A robot's battery slides out through an opening 296 mm wide and 118 mm high, with 10 mm corners, in the machined steel rear frame of its explosion-proof hull, and this part closes it; from the opening's middle, the frame's flat face reaches 202 mm to each side, 93 mm down and 96 mm up. On its outside it carries a light tail panel on four M5 posts, 128 mm to each side, 44 mm below and 51 mm above the middle, and inside two bonded rubber buffers of 30 mm, 105 mm to each side, press on the battery. It must hold 9.5 bar, with a flame joint at least 12.5 mm wide without its seal and open by no more than 0.15 mm, keep out rain, and come off with hand tools; 120 are needed a year.

Stiffness decides here: the lid must not bow and open its joint. I mill it to 19 mm from 20 mm 6061 plate, light enough to handle, and face the inner side first.

A 3 mm cord lies in a groove 4 mm wide and 2.3 mm deep, on a line of 306 × 128 mm. Outside the groove 27 mm of flat joint remains. Pressure within the seal pushes with 0.95 × 306 × 128 = 37 kN, or 2.3 kN on each of sixteen M8 screws. They stand outside the seal, so their holes do not open into the hull.

Taken as a strip 162 mm wide between the screws, the lid tilts by about 0.004 at its edges, which opens the joint by 0.06 mm at the groove. Half the thickness would open it eight times as far, beyond the limit.

The M5 threads for the posts are blind, 8 mm deep, so they do not pierce the wall.

The model, in CadQuery:

```python
"""Battery hatch. Its joint is 27 wide outside the seal, and 10 to the screw holes.
It lies flat about the opening's middle: y points up, and z outward from the joint's face. HATCH_Z and the heights in TAIL_SCREWS count from the floor."""

import math
import cadquery as cq

PITCH = {2: 0.4, 2.5: 0.45, 3: 0.5, 4: 0.7, 5: 0.8, 6: 1, 8: 1.25, 10: 1.5, 16: 1.5, 20: 1.5}  # M16 and M20 are gland threads
CLEAR = {2: 2.4, 2.5: 2.9, 3: 3.4, 4: 4.5, 5: 5.5, 6: 6.6, 8: 9, 10: 11}


def tan(degrees):
    return math.tan(math.radians(degrees))


def both_sides(points):
    """One half (x > 0) and its mirror image, in order round the outline."""
    return [*points, *[(-p[0], *p[1:]) for p in points[::-1]]]


SEAL_GROOVE = (4, 2.3)
HATCH_Z = 369
HATCH_WAY = (296, 118, 10)
HATCH_LAND = 34
HATCH_T = 19
HATCH_SEAL_AT = 5
HATCH_SCREW_AT = 22
HATCH, HATCH_SEAL, HATCH_RING = ([size + 2 * more for size in HATCH_WAY[:2]] for more in (HATCH_LAND, HATCH_SEAL_AT, HATCH_SCREW_AT))
HATCH_SCREWS = both_sides([(HATCH_RING[0] * i / 10, HATCH_RING[1] * j / 6) for i, j in ((1, -3), (3, -3), (5, -3), (5, -1), (5, 1), (5, 3), (3, 3), (1, 3))])  # from the hatch's middle
TAIL_SCREWS = both_sides([(128, 325), (128, 420)])
TAIL_THREAD_L = 8


def rounded_plate(width, height, radius, thickness):
    return cq.Workplane("XY").rect(width, height).extrude(thickness).edges("|Z").fillet(radius)


def tapped(d, depth):
    """A blind tapped hole, down from z = 0, with the tap drill's run-out under it."""
    core, floor = d - PITCH[d], -depth - 2 * PITCH[d]
    return (
        cq.Workplane("XZ")
        .polyline([(0, 0), (d / 2, 0), (d / 2, -depth), (core / 2, -depth), (core / 2, floor), (0, floor - core / 2 / tan(70))])
        .close()
        .revolve(360, (0, 0), (0, 1))
    )


HATCH_SEAL_WAY, HATCH_POSTS = (*HATCH_SEAL, HATCH_WAY[2] + HATCH_SEAL_AT), [(x, z - HATCH_Z) for x, z in TAIL_SCREWS]


def seal_groove(way):
    outer, inner = (
        rounded_plate(way[0] + grow, way[1] + grow, way[2] + grow / 2, SEAL_GROOVE[1])
        for grow in (SEAL_GROOVE[0], -SEAL_GROOVE[0])
    )
    return outer.cut(inner)


posts = (
    cq.Workplane("XY", origin=(0, 0, HATCH_T))
    .pushPoints(HATCH_POSTS)
    .eachpoint(tapped(5, TAIL_THREAD_L).val(), useLocalCoordinates=True)
)

hatch = (
    rounded_plate(*HATCH, 12, HATCH_T)
    .cut(seal_groove(HATCH_SEAL_WAY))
    .faces(">Z")
    .workplane(origin=(0, 0, 0))
    .pushPoints(HATCH_SCREWS)
    .hole(CLEAR[8])
    .cut(posts)
)

result = hatch
```
